This tube is the fixed spine of an electric rod cylinder: a polymer nut slides inside, the motor sits outside. Heights run forward from its rear end, 0.7 mm ahead of a turning disc.

- Nut: Ø14.42, six keys 1.9 wide and 16.4 across, the first on +x. It slides 115 mm and must not turn under 0.75 N m.
- The rod (Ø10.95, head Ø13.8) stops at 134.9, under 315 N.
- Ahead of the stop: bush Ø13.04 × 6, wiper 17 × 2, snap ring for a 17.6 × 0.6 groove.
- A soft washer, Ø14, bulges inside the rear end up to 2.3.
- Outside: a ring threaded 20 × 0.75 clamps Ø20 bearings (10.4 to 24.4), a sleeve and a plate (58.9 to 63.9) forward against the tube. A 2 mm dog point at 61.4, on −y, keys the plate.
- From the front come a 20 × 1 O-ring and a flange, bore 20 H7. The flange's rear recess, which holds the O-ring, narrows from Ø23.2 at 63.9 to Ø21.6 at 65.3 and ends at 66.8.
- Machine bore 20 H7, from 71.9.
- 1,000 a year.

Many fits share one axis, so the part is turned from drawn aluminium 6061-T6 tube, then broached.

The bore is 14.5 mm, 0.08 mm over the nut. Six keyways, 2 mm wide and 16.6 across, hold it: 0.75 N m at 7.7 mm radius is 97 N, or 16 N a key. The broach runs right through, so the keyways also cut the stop lip and the bush's seat. The wiper's 17 mm seat is larger than the keyways, so the wiper closes them. The thinnest wall outside them, under the thread, is about 1.2 mm.

The lip has an 11.4 mm bore: the rod passes and its head doesn't. The rear end opens to 17 mm for 2.4 mm, room for the soft washer.

Outside, one 19.99 mm diameter seats bearings, sleeve, plate and machine bore. A 22.6 mm collar takes the clamping force. Only 2.5 mm into the machine bore the tube drops to 19.5 mm, so the O-ring and flange slip on easily. The dog point's slot is 1.1 mm deep and lies between two keyways, which leaves 1.6 mm of wall.

The model, in build123d:

```python
"""Guide tube."""

from build123d import *

BODY_L = 148.7
STROKE = 115
EDGE = 0.3  # broken edges
LEAD_IN = 0.5
CUP_H = 48
FLANGE_T = 27.5
POCKET_FLOOR = 19.5
BEARING_BORE = 20
DISC_Z = 1.4
TUBE_Z = 3.6
FLOOR_Z, FACE_Z = CUP_H + POCKET_FLOOR, CUP_H + FLANGE_T
TUBE_L, TUBE_D = BODY_L - TUBE_Z, 19.5
PILOT_D, PILOT_L = BEARING_BORE - 0.01, 2.5  # centring collar 20 g6; the same size seats bearings, sleeve and plate
COLLAR_D, COLLAR_NOSE_D, COLLAR_T, COLLAR_AT = 22.6, 21.2, 1.5, FLOOR_Z - TUBE_Z  # its cone follows the O-ring into the flange
TUBE_BORE, BORE_END_D, BORE_END_L = 14.5, 14.25, 0.5  # the reamer stops short of the front stop
KEYS, KEYWAY_W, KEYWAY_ACROSS = 6, 2, 16.6  # the keyways keep the nut from turning
PILOT_AT = FACE_Z - TUBE_Z
SET_SLOT_W, SET_SLOT_L, SET_SLOT_DEEP = 2.1, 3, 1.1  # takes the set screw's dog point, which keys the tube to the plate
TAIL_BORE, TAIL_BORE_L = 17, 2.4  # room for the rear stop washer to bulge
LIP_BORE, LIP_T, BUSH_SEAT = 11.4, 1, 13  # the lip is the front stop; it keeps blows off bush and wiper
MOUTH_D, MOUTH_LAND, MOUTH_EDGE = 17, 0.6, 0.2
RING_GROOVE_D = 17.6
RING_GROOVE_W = 0.6
WIPER_T = 2
PLATE_T = 5
SET_SCREW_Z = FLOOR_Z - PLATE_T / 2
DISC_WEB = 1.5
NUT_L = 14
KEY_L = 7
PISTON_WALL = 1.1
SOCKET_L = NUT_L - KEY_L + 0.1
PISTON_L = SOCKET_L + PISTON_WALL
REAR_STOP_T = 3
FRONT_STOP_T = 2
OVERTRAVEL = 0.2
HOME_Z = DISC_Z + DISC_WEB + REAR_STOP_T + OVERTRAVEL
LIP_Z = HOME_Z + STROKE + KEY_L + PISTON_L + FRONT_STOP_T + OVERTRAVEL
RING_Z = BODY_L - MOUTH_LAND - RING_GROOVE_W
BUSH_Z = LIP_Z + LIP_T
WIPER_Z = RING_Z - WIPER_T
UP = (Align.CENTER, Align.CENTER, Align.MIN)


def half_section(points):
    """A section through the z axis, from (diameter, height) points."""
    with BuildSketch(Plane.XZ, mode=Mode.PRIVATE) as section:
        Polygon(*[(d / 2, z) for d, z in points], align=None)
    return section.sketch


def rims(builder, *places):
    """The round edges at these (diameter, height) places."""
    return [e for e in builder.edges().filter_by(GeomType.CIRCLE) if any(abs(e.radius - d / 2) < 1e-3 and abs(e.arc_center.Z - z) < 1e-3 for d, z in places)]


def keys_outline(across, width):
    """Bars through the axis, each for two opposite keys."""
    with BuildSketch(mode=Mode.PRIVATE) as bars:
        with PolarLocations(0, KEYS // 2, angular_range=180):
            Rectangle(across, width)
    return bars.sketch


pilot_top, collar_top = PILOT_AT + PILOT_L, COLLAR_AT + COLLAR_T
lip, seat, mouth, groove = (z - TUBE_Z for z in (LIP_Z, BUSH_Z, WIPER_Z, RING_Z))
with BuildPart() as tube:
    revolve(half_section([(TAIL_BORE, 0), (PILOT_D, 0), (PILOT_D, COLLAR_AT), (COLLAR_D, COLLAR_AT), (COLLAR_D, COLLAR_AT + EDGE), (COLLAR_NOSE_D, collar_top),
                          (PILOT_D, collar_top), (PILOT_D, pilot_top), (TUBE_D, pilot_top + EDGE), (TUBE_D, TUBE_L),
                          (MOUTH_D, TUBE_L), (MOUTH_D, mouth), (BUSH_SEAT, mouth), (BUSH_SEAT, seat), (LIP_BORE, seat), (LIP_BORE, lip),
                          (BORE_END_D, lip), (BORE_END_D, lip - BORE_END_L), (TUBE_BORE, lip - BORE_END_L), (TUBE_BORE, TAIL_BORE_L), (TAIL_BORE, TAIL_BORE_L)]))
    chamfer(rims(tube, (PILOT_D, 0)), LEAD_IN)
    chamfer(rims(tube, (TUBE_D, TUBE_L), (BUSH_SEAT, mouth), (TUBE_BORE, TAIL_BORE_L)), EDGE)
    chamfer(rims(tube, (MOUTH_D, TUBE_L)), MOUTH_EDGE)
    with Locations((0, 0, groove)):
        Cylinder(RING_GROOVE_D / 2, RING_GROOVE_W, align=UP, mode=Mode.SUBTRACT)
    extrude(keys_outline(KEYWAY_ACROSS, KEYWAY_W), TUBE_L, dir=(0, 0, 1), mode=Mode.SUBTRACT)
    with BuildSketch(Plane.XZ.offset(PILOT_D / 2)):  # for the set screw
        with Locations((0, SET_SCREW_Z - TUBE_Z)):
            SlotOverall(SET_SLOT_L, SET_SLOT_W, rotation=90)
    extrude(amount=-SET_SLOT_DEEP, mode=Mode.SUBTRACT)

result = tube.part
```
